Design the eye that joins an actuator's rod to the customer's bracket. Datum: the pin centre; the rod lies behind it.
- Pin: 4 mm, square to the rod, in a fork with a 6.5 mm gap. The cheeks end 3.5 mm behind the pin centre.
- At most 5 mm ahead of the pin centre.
- Rod: 9 mm across, end face 4.2 mm behind the pin. It is tapped M7 x 0.75, 13.5 mm deep, and its first 1 mm is counterbored to 7.3 mm.
- When the rod is in, a turning 4 mm screw stands inside it, its tip 6 mm behind the pin; 4.8 mm at the rear hard stop.
- The eye may enter a 9.3 mm hole at that stop.
- Push and pull of 40 N, 100 N at a jam.
- Splashes, -10 to 50 °C; 50,000 a year.

The stresses are low enough for plastic. Beside the pin hole about 25 mm² remains, so 100 N gives 4 MPa. PA6-GF30 is stiff enough, and moulding makes eye and thread in one shot: the tool parts along the axis, and its two halves form the thread.

The head keeps the rod's 9 mm diameter, so it can enter the cap's hole. Flats 6.1 mm apart leave 0.4 mm in the fork. The hole is 4.1 mm, and the domed end lies 4.5 mm ahead of it.

The stem is 12 mm long and must swallow the screw's tip, so a side core hollows it right up to the shoulder. The bore is 4.4 mm there and 4.6 mm at the open end, for draft. About 0.75 mm of wall is left under the thread: roughly 100/12.6 = 8 MPa at a jam. The shoulder, not the thread's end, sets the length. Above and below, the flats leave the 0.15 mm gap between the stem and the rod's counterbore open, so the eye is screwed in with adhesive all round the thread, which keeps splashes out of the rod.

The model, in CadQuery:

```python
"""Front eye. About the front pin, x along the rod."""

import math
import cadquery as cq

PIN_SPACING = 105
PIN_HOLE = 4.1  # free fit on a 4 mm clevis pin
EYE_END = 4.5  # from the pin's centre to the domed end
LEAD_IN = 0.3  # chamfer at the open end of the stem's bore
ROD_D = 9
ROD_FRONT = 100.8
STEM_D = 7
STEM_L = 12
STEM_BORE = 4.4
STEM_DRAFT = 2 * math.tan(math.radians(0.5))  # of cored bores
FRONT_EYE_T, FRONT_EYE_R = 6.1, 12
EYE_SHOULDER = ROD_FRONT - PIN_SPACING
MARK_D, MARK_DEPTH, MARK_AT = 1.7, 0.12, (2.6, 2.1)  # ejector marks


def turned(points, plane="XZ", x=0):
    """A body of revolution about the plane's y axis, from the (diameter, height) corners of its half section."""
    return (
        cq.Workplane(plane, origin=(x, 0, 0))
        .polyline([(d / 2, h) for d, h in points])
        .close()
        .revolve(360, (0, 0, 0), (0, 1, 0))
    )


def flatted(d, across, length):
    """A rod along x from the shoulder, with a flat above and below."""
    rod = cq.Workplane("YZ", origin=(EYE_SHOULDER, 0, 0)).circle(d / 2).extrude(length)
    flats = cq.Workplane("YZ", origin=(EYE_SHOULDER, 0, 0)).rect(d + 1, across).extrude(length)
    return rod.intersect(flats)


def eye_core():
    """The hollow of the front eye's stem, which takes the screw's tip when the rod is in."""
    wide = STEM_BORE + STEM_DRAFT * STEM_L
    return turned(
        [(0, -STEM_L), (wide + 2 * LEAD_IN, -STEM_L), (wide, LEAD_IN - STEM_L), (STEM_BORE, 0), (0, 0)],
        "YX",
        EYE_SHOULDER,
    )


# The domed end, drafted 1 degree both ways from the middle
top = ROD_D / 2
top_d = 2 * (FRONT_EYE_R - top * math.tan(math.radians(1)))
dome = turned(
    [(0, -top), (top_d, -top), (2 * FRONT_EYE_R, 0), (top_d, top), (0, top)],
    x=EYE_END - FRONT_EYE_R,
)

stem = turned(
    [(0, -STEM_L), (STEM_D - 0.9, -STEM_L), (STEM_D, 0.45 - STEM_L), (STEM_D, 0), (0, 0)],
    "YX",
    EYE_SHOULDER,
)

half = [(0, FRONT_EYE_T / 2), (PIN_HOLE + 0.4, FRONT_EYE_T / 2), (PIN_HOLE + 0.1, FRONT_EYE_T / 2 - 0.15)]
pin_hole = turned([*half, (PIN_HOLE, 0), *[(d, -z) for d, z in reversed(half)]])

marks = (
    cq.Workplane("XY", origin=(0, 0, FRONT_EYE_T / 2))
    .pushPoints([MARK_AT, (-MARK_AT[0], -MARK_AT[1])])
    .circle(MARK_D / 2)
    .extrude(MARK_DEPTH, both=True)
)

result = (
    flatted(ROD_D, FRONT_EYE_T, EYE_END - EYE_SHOULDER)
    .intersect(dome)
    .union(stem)
    .cut(eye_core())
    .cut(pin_hole)
    .cut(marks)
)
```
